- Long level bar across the front of a fretwork door; it divides the pattern and carries the pull knob.
- Datum: root of the notch in the left stile; x to the right, in mm.
- The stiles' notches are right-angled, 25 wide at the mouth, with roots 495 apart and rounded to 1.5.
- Two upright bars meet it, one from above at x = 205.5 and one from below at x = 335.5. Both are 25 wide and 10 thick, with right-angled points that reach this bar's centre line. Their front edges are rounded to 10, and so are the stiles' inner front edges; the faces must meet flush.
- The knob's round neck, 17 across, sits at x = 37.5. An M4 screw comes through from behind.
- A flat plywood sheet lies behind all but the last 7 mm at each end and can be glued to.
- The knob is pulled with up to 30 N, and must not rock.
- 600 a year.

A knob on a round-faced bar would touch only the crown and rock. This bar is 25 x 10 mm with 10 mm rounded edges, so at the rim of the 17 mm neck the face has dropped 2 mm. A flat seat 3 mm deep gets below that all round. It is 18 mm across, for 0.5 mm of play, and leaves 7 mm of wood under the knob. The screw hole is 4.5 mm.

The bar is routed from planed acacia strip. Its ends are right-angled points with 1.5 mm tips, cut 0.25 mm short overall to leave room for glue. Two notches of the same shape, one in each edge, take the upright bars. Each removes about half the width, but they are 130 mm apart and the flat back is glued to the sheet, which helps to carry the pull.

The model, in FreeCAD:

```python
"""Knob bar RH."""

from math import sqrt

import FreeCAD as App
import Part
from FreeCAD import Vector

PLAY = 0.5
LENGTH = 1600
BOARD = 16
INNER_L = LENGTH - 2 * BOARD
GAP = 2
DOOR_W = (INNER_L - 4 * GAP) / 3
BAR_W, BAR_T = 25, 10  # the frame's face has the same sizes
TIP_R = 1.5  # round points and notch roots
BAR_FIT = 0.25  # a bar is this much shorter than its place, for the glue
STILE_X = (DOOR_W - BAR_W) / 2
TOP_X = -42
MAIN_X = 88
KNOB_X = DOOR_W / 2 - 50
NECK_D = 17
KNOB_SEAT = 3
KNOB_SCREW_D = 4
CLEARANCE = {3: 3.4, 4: 4.5}


def diamond(square, x, y=0):
    """Square block as thick as a bar, set on its corner, with round corners."""
    block = Part.makeBox(square, square, BAR_T, Vector(-square / 2, -square / 2, 0))
    upright = [e for e in block.Edges if abs(e.tangentAt(e.FirstParameter).z) > 0.9]
    block = block.makeFillet(TIP_R, upright)
    block.rotate(Vector(0, 0, 0), Vector(0, 0, 1), 45)
    block.translate(Vector(x, y, 0))
    return block


def bar(span, notch_places=()):
    """Round-faced bar between centre lines at x = 0 and span, pointed at both ends."""
    square = (span - BAR_FIT) / sqrt(2)
    edge = BAR_W / 2
    flat = edge - BAR_T
    mid = BAR_T / sqrt(2)
    right = Vector(0, edge, 0)
    top_right = Vector(0, flat, BAR_T)
    top_left = Vector(0, -flat, BAR_T)
    left = Vector(0, -edge, 0)
    profile = Part.Wire(
        [
            Part.Arc(right, Vector(0, flat + mid, mid), top_right).toShape(),
            Part.LineSegment(top_right, top_left).toShape(),
            Part.Arc(top_left, Vector(0, -flat - mid, mid), left).toShape(),
            Part.LineSegment(left, right).toShape(),
        ]
    )
    strip = Part.Face(profile).extrude(Vector(span, 0, 0))
    strip = strip.common(diamond(square, span / 2))
    # Bird's mouths that reach the bar's centre line, each at (x, side)
    for x, side in notch_places:
        strip = strip.cut(diamond(BAR_W, x, side * BAR_W / sqrt(2)))
    return strip


hand = 1

strip = bar(2 * STILE_X, [(STILE_X + TOP_X, 1), (STILE_X + MAIN_X, -1)])

knob = Vector(STILE_X - hand * KNOB_X, 0, BAR_T)
down = Vector(0, 0, -1)
screw_hole = Part.makeCylinder(CLEARANCE[KNOB_SCREW_D] / 2, 2 * BAR_T, knob, down)
neck_seat = Part.makeCylinder(NECK_D / 2 + PLAY, KNOB_SEAT, knob, down)

result = strip.cut(neck_seat).cut(screw_hole)
Part.show(result)
```
